A one-sided thickness sensor must lie flat on an oiled steel sheet. This part seals the space round it, so that vacuum draws sensor and sheet together.

Datum: the underside of the sensor's round housing, 108 mm across.
- Directly below that face a groove runs round a spigot: floor 79 mm in diameter, 4.2 mm wide. Below the groove the spigot is 84 mm across, down to 8.5 mm.
- Contact studs end 13 mm below the datum. The sheet must come right up to them.
- The seal has to meet the sheet at least 20 mm before the studs do, and fold out of the way under -60 kPa.
- It must go on and off by hand, without tools or glue, and not leak at the groove.
- It is dragged over oily sheet edges all day.
- 100 a year.

The sheet is oily, so the rubber is nitrile. The ring is a bellows of one and a half folds, 35 mm high and 110 mm across the lip. It meets the sheet 22 mm before the studs and folds down to 13 mm. The collar takes 5 of those, and three walls of about 2 mm stack in the remaining 8.

The bead's bore is 77.5 mm on a 79 mm groove floor, a stretch of 2 per cent, and it is 5 mm high in a 4.2 mm groove. So it is squeezed by 16 per cent and seals with no glue. Inside, the wall stays 3.5 mm clear of the spigot.

The lip thins to 1.5 mm to follow the sheet. At -60 kPa on 80 per cent of its diameter, the ring draws the sheet up with about 365 N.

The folds undercut the outside, so it is pressed between two slides and stripped off its core while it can still stretch.

The part in build123d (millimetres):

```python
"""Suction ring. A bellows of one and a half folds; its bead is stretched into the housing's groove."""

from build123d import *

BEAD_D = 77.5
BEAD_HEIGHT = 5
RING_D, RING_COLLAR_D, RING_WAIST_D, RING_HEIGHT, RING_WALL = 110, 100, 96, 35, 2
RING_COLLAR, RING_FOLDS = 5, (8, 17, 27)

lip, collar, waist, bead = RING_D / 2, RING_COLLAR_D / 2, RING_WAIST_D / 2, BEAD_D / 2
upper, bulge, lower = RING_FOLDS
wall = RING_WALL * 1.25
with BuildPart() as part:
    with BuildSketch(Plane.XZ) as section:
        Polygon(
            (bead, 0), (collar, 0), (collar, -RING_COLLAR), (waist, -upper), (lip + 1, -bulge), (waist + 2, -lower), (lip, 1 - RING_HEIGHT), (lip, -RING_HEIGHT),
            (lip - 1.5, -RING_HEIGHT), (waist + 2 - wall, -lower), (lip + 1 - wall, -bulge), (waist - wall, -upper), (waist - wall, -BEAD_HEIGHT), (bead, -BEAD_HEIGHT),
            align=None,
        )
        fillet([v for v in section.vertices() if any(abs(v.Y + z) < 0.01 for z in RING_FOLDS)], RING_WALL)
    revolve(axis=Axis.Z)

result = part.part
```
